The first gear of a 4:1 stage sits directly on the end of a servo motor's rotor. It drives a wheel of 56 teeth, normal module 1, pressure angle 20°, helix 22.9° left-hand, profile shift -0.3 and 18 mm wide, at a centre distance of 38 mm.

The rotor shaft's nose is 24 mm across and has a socket 12 H6, 21 mm deep. Its end face stands 2 mm behind the wheel's rear face. The motor with this gear on it slides endways into the wheel, so the teeth must find each other blind.

It turns at 4,050 rpm in oil and reverses constantly. A jam puts 12.6 Nm on it. We can't grind tooth flanks. 4,000 needed a year.

A ratio of 4 against 56 teeth gives 14 teeth, right-hand. A shift of +0.3 matches the wheel and thickens the small gear's roots. The jam's 12.6 Nm at a 7.6 mm pitch radius is 1.7 kN, or 92 MPa over 18 mm before form factors, which suits case-hardened 16MnCr5.

Gear and shank are one piece, turned from bar. The roots are 13.3 mm across and the shank 12 mm, so the hob runs out freely over it. After hardening, the flanks are only vibratory finished; the shank is ground.

The shank is 19 mm long and 0.02 to 0.04 mm tight in the socket. At the loose end that gives about 130 MPa of pressure, which holds some 50 Nm by friction, four times the jam. No key weakens the small shaft.

The teeth are 20 mm long and cover the wheel. A 0.8 mm chamfer on their front ends helps them find the gaps.

The part in build123d (millimetres):

```python
"""Helical pinion."""

import math
from build123d import *

CENTRES = 38  # from the motor's axis to the wheel's
PRESSURE = 20
MODULE, PINION_TEETH, WHEEL_TEETH, SHIFT, BACKLASH = 1, 14, 56, 0.3, 0.06
HELIX = math.degrees(math.acos(MODULE * (PINION_TEETH + WHEEL_TEETH) / 2 / CENTRES))
PINION_W = 20
SHANK_D = 12
SHANK_L = 19
SHANK_FIT = 0.04  # 0.02 to 0.04 tight as ground, since this fit alone carries the motor's reversing torque
TOOTH_LEAD = 0.8  # on the ends of the teeth that slide into mesh


def polar(r, angle):
    return r * math.cos(math.radians(angle)), r * math.sin(math.radians(angle))


def tan(angle):
    return math.tan(math.radians(angle))


def half_section(points):
    """The (radius, z) outline of a round piece, to revolve about Z."""
    with BuildSketch(Plane.XZ) as s:
        Polygon(*points, align=None)
    return s.sketch


def involute_wheel(teeth, shift, width, hand):
    """A helical gear from z = 0 to width, a tooth on +X at half its width."""
    transverse = math.atan(tan(PRESSURE) / math.cos(math.radians(HELIX)))
    pitch_r = CENTRES * teeth / (PINION_TEETH + WHEEL_TEETH)
    base_r, tip_r, root_r = pitch_r * math.cos(transverse), tip_radius(teeth, shift), pitch_r + (shift - 1.25) * MODULE
    twist = hand * math.degrees(width * tan(HELIX) / pitch_r)

    def half_tooth(r):
        roll = math.acos(min(base_r / r, 1))
        at_pitch = (math.pi / 2 + 2 * shift * tan(PRESSURE) - BACKLASH / MODULE) / teeth
        return math.degrees(at_pitch + math.tan(transverse) - transverse - math.tan(roll) + roll)

    radii = [root_r + (tip_r - root_r) * k / 4 for k in range(5)]
    edges = []
    for k in range(teeth):
        mid, step = 360 * k / teeth - twist / 2, 360 / teeth
        up, down = ([polar(r, mid + side * half_tooth(r)) for r in radii[::-side]] for side in (-1, 1))
        edges += [Edge.make_spline([Vector(q) for q in up]), Edge.make_line(up[-1], down[0]),
                  Edge.make_spline([Vector(q) for q in down]), Edge.make_line(down[-1], polar(root_r, mid + step - half_tooth(root_r)))]
    return Solid.extrude_linear_with_rotation(Face(Wire(edges)), (0, 0, 0), (0, 0, width), twist)


def tip_radius(teeth, shift):
    return CENTRES * teeth / (PINION_TEETH + WHEEL_TEETH) + (1 + shift) * MODULE


PINION_TIP_R = tip_radius(PINION_TEETH, SHIFT)
SHANK_R = (SHANK_D + SHANK_FIT) / 2
PINION_SHANK = [(SHANK_R, PINION_W), (SHANK_R, PINION_W + SHANK_L - 1.5), (SHANK_R - 0.5, PINION_W + SHANK_L), (0, PINION_W + SHANK_L)]


def tooth_lead(tip_r, z, way):
    """What the chamfer at z takes off the teeth's ends; way points out of that face."""
    return half_section([(tip_r - TOOTH_LEAD - 1, z + way), (tip_r + 1, z + way), (tip_r + 1, z - way * (TOOTH_LEAD + 1))])


with BuildPart() as p:
    add(involute_wheel(PINION_TEETH, SHIFT, PINION_W, 1))
    revolve(tooth_lead(PINION_TIP_R, 0, -1), Axis.Z, mode=Mode.SUBTRACT)
    revolve(half_section([(0, PINION_W), *PINION_SHANK]), Axis.Z)

result = p.part
```
